We need 200 brackets a year to hold a small rear-view camera and its lamp board inside a crawler's sealed housing, above the lift gears.

Heights are from the deck, y from the centre plane, x forward from the rear wall's inner face.
- Camera: seat 24 × 16 mm facing rearward at x = 7 mm, lens axis at y = 0 and 33 mm up. The lens is 10 mm across and points to the rear; two M2 threads lie at y = ±9.5 mm.
- Lamp board: 52 × 28 mm, its middle at y = 0 and 37 mm up, on the rear side of the camera's seat.
- Gears fill y = −30 to 21.5 mm up to 23 mm high, from x = 11 to 17 mm. Their hubs and screws start at x = 5 mm and reach 19 mm high. A motor ahead of them, from x = 25 mm, also reaches y = 21.5 mm.
- The side wall is at y = 32 mm.
- The deck has two M3 threads for the bracket, at x = 14 and 22 mm, y = 26.5 mm.
- Camera and board weigh under 20 g; allow shocks of 20 g. The air is dry.

The gears block the direct way down to the deck, and only the strip between y = 21.5 and 32 mm is free. So the bracket is an upright plate that starts at 23 mm, 4 mm above the hubs and 4 mm behind the gears' teeth, with one 9 mm leg down that strip and a foot turned forward.

One bend in 2 mm 5052-H32 sheet makes it. This alloy bends without cracking at an inner radius of 2 mm, and a laser cuts outline and holes together. The foot is 22 mm long and takes two M3 screws from above.

The plate lies between camera and lamp board. The lens passes through an 11 mm hole, and two M2 screws clamp board, plate and camera together.

A single leg is enough: camera and board weigh 20 g and the plate itself 8 g, which at 20 times gravity is 5.5 N. On a 35 mm lever that bends the 9 × 2 mm leg to 32 MPa. The load also hangs 26 mm to the side of the leg and twists it to 14 MPa. Together that is 40 MPa, a quarter of the 160 MPa at which the sheet yields.

The model, in build123d:

```python
"""Camera bracket, in the crawler's frame: the deck is at z = 151 and the rear wall's inner face at x = -122."""

import math
from dataclasses import dataclass
from build123d import *

LEAD_IN = 0.5  # chamfer of bores and shaft ends
RING_LEAD = 0.8  # at 30 degrees, where an O-ring enters a bore
CLEAR = {1.6: 1.8, 2: 2.2, 2.5: 2.7, 3: 3.4, 4: 4.5, 5: 5.5, 6: 6.6, 8: 9}  # ISO 273
CAP_HEAD = {1.6: 3, 2: 3.8, 2.5: 4.5, 3: 5.5, 4: 7, 5: 8.5, 8: 13}  # ISO 4762
SUNK_HEAD = 2.24  # ISO 10642, times the thread
DECK_TOP = 151
REAR_CAMERA_Z = 184
STAND_X, STAND_T, STAND_LEG, STAND_FOOT, STAND_SCREWS = -117, 2, (22, 31), 22, (-108, -100)
REAR_BOARD = (52, 28)
REAR_BOARD_Z = 188
MODULE_SCREW_Y = 9.5
DOWN = (0, 0, -1)
FORE = (1, 0, 0)


@dataclass(frozen=True)
class Hole:
    """A drilled, tapped, reamed, bored or flat plunged hole from at along way; head and sink give a counterbore, head alone a countersink; ring: an O-ring enters it."""

    kind: str
    at: tuple
    way: tuple
    d: float
    depth: float
    through: bool = False
    pitch: float = 0
    head: float = 0
    sink: float = 0
    ring: bool = False

    @property
    def lead(self):
        """Chamfer of the mouth."""
        return RING_LEAD if self.ring else {"bore": LEAD_IN, "ream": 0.3 * (self.d > 2)}.get(self.kind, 0)

    @property
    def pilot(self):
        """Diameter and depth of the drill."""
        if self.kind == "tap":
            return round(self.d - self.pitch + 0.01, 1), self.depth + 1.6 * self.pitch
        return (round(self.d - 0.2, 1) if self.d < 13 else round(self.d) - 0.5, self.depth + 1) if self.kind == "ream" else (self.d, self.depth)


def drilled(d, depth, way, points, through=True):
    return [Hole("drill", p, way, d, depth, through) for p in points]


def cleared(size, depth, way, points, sink=0, countersunk=False):
    head = round(SUNK_HEAD * size, 2) if countersunk else math.ceil(2 * CAP_HEAD[size] + 0.8) / 2 if sink else 0
    return [Hole("drill", p, way, CLEAR[size], depth, True, head=head, sink=sink) for p in points]


STAND_FOOT_HOLES = cleared(3, STAND_T, DOWN, [(x, sum(STAND_LEG) / 2, DECK_TOP + STAND_T) for x in STAND_SCREWS])
STAND_HOLES = [*STAND_FOOT_HOLES, *drilled(11, STAND_T, FORE, [(STAND_X, 0, REAR_CAMERA_Z)]), *cleared(2, STAND_T, FORE, [(STAND_X, s * MODULE_SCREW_Y, REAR_CAMERA_Z) for s in (-1, 1)])]


def outline(*points):
    """A face through (u, v) or (u, v, size): a positive size rounds that corner, a negative one chamfers it."""
    spots, runs = [Vector(*p[:2]) for p in points], []
    for k, point in enumerate(points):
        here, size = spots[k], point[2] if len(point) > 2 else 0
        back, on = (spots[k - 1] - here).normalized(), (spots[(k + 1) % len(spots)] - here).normalized()
        half = math.radians(back.get_angle(on)) / 2
        reach = size / math.tan(half) if size > 0 else -size
        crown = [here + (back + on).normalized() * (size / math.sin(half) - size)] if size > 0 else []
        runs.append([here + back * reach, *crown, here + on * reach])
    edges = []
    for run, following in zip(runs, runs[1:] + runs[:1]):
        if len(run) == 3:
            edges.append(Edge.make_three_point_arc(*run))
        edges += [Edge.make_line(a, b) for a, b in ([] if len(run) == 3 else [run]) + [(run[-1], following[0])] if (a - b).length > 1e-6]
    face = Face(Wire(edges))
    return face if face.normal_at().Z > 0 else -face


def section(*points):
    """The half section (radius, z) of a turned piece."""
    return Plane.XZ * outline(*points)


def hole_section(h):
    r, (drill, deep) = h.d / 2, h.pilot
    if h.head and h.kind == "tap":
        mouth = [(h.head / 2 + 0.3, 0), (h.head / 2, 0.3), (h.head / 2, h.sink), (r, h.sink)]
    elif h.head:
        mouth = [(h.head / 2, 0), (h.head / 2, h.sink), (r, h.sink)] if h.sink else [(h.head / 2, 0), (r, h.head / 2 - r)]
    else:
        mouth = [(r + h.lead, 0), (r, h.lead * (math.sqrt(3) if h.ring else 1))] if h.lead else [(r, 0)]
    if h.through or h.kind in ("bore", "plunge"):
        return [(0, 0), *mouth, (r, h.depth + h.through), (0, h.depth + h.through)]
    step = [(r, h.depth), (drill / 2, h.depth)] if drill < h.d else []
    return [(0, 0), *mouth, *step, (drill / 2, deep), (0, deep + drill / 2 * math.tan(math.radians(20)))]


def hole_solid(h):
    return Solid.revolve(section(*hole_section(h)), 360, Axis.Z).moved(Location(Plane(h.at, z_dir=h.way)))


def cut(holes):
    for kind in ("bore", "plunge", "drill", "ream", "tap"):
        if some := [hole_solid(h) for h in holes if h.kind == kind]:
            add(some, mode=Mode.SUBTRACT)


def stand_outline(foot):
    low, top, half = REAR_BOARD_Z - REAR_BOARD[1] / 2, REAR_BOARD_Z + REAR_BOARD[1] / 2, REAR_BOARD[0] / 2
    return outline((STAND_LEG[0], foot), (STAND_LEG[1], foot), (STAND_LEG[1], top, 2), (-half, top, 2), (-half, low, 2), (STAND_LEG[0], low, 2))


x, t, top = STAND_X, STAND_T, REAR_BOARD_Z + REAR_BOARD[1] / 2
with BuildPart() as stand:
    with BuildSketch(Plane.XZ):
        add(outline((x, top), (x, DECK_TOP, 2 * t), (x + STAND_FOOT, DECK_TOP), (x + STAND_FOOT, DECK_TOP + t), (x + t, DECK_TOP + t, t), (x + t, top)))
    extrude(amount=STAND_LEG[1], both=True)
    with BuildSketch(Plane.YZ.offset(x)):
        add(stand_outline(DECK_TOP))
    extrude(amount=STAND_FOOT, mode=Mode.INTERSECT)
    cut(STAND_HOLES)

result = stand.part
```
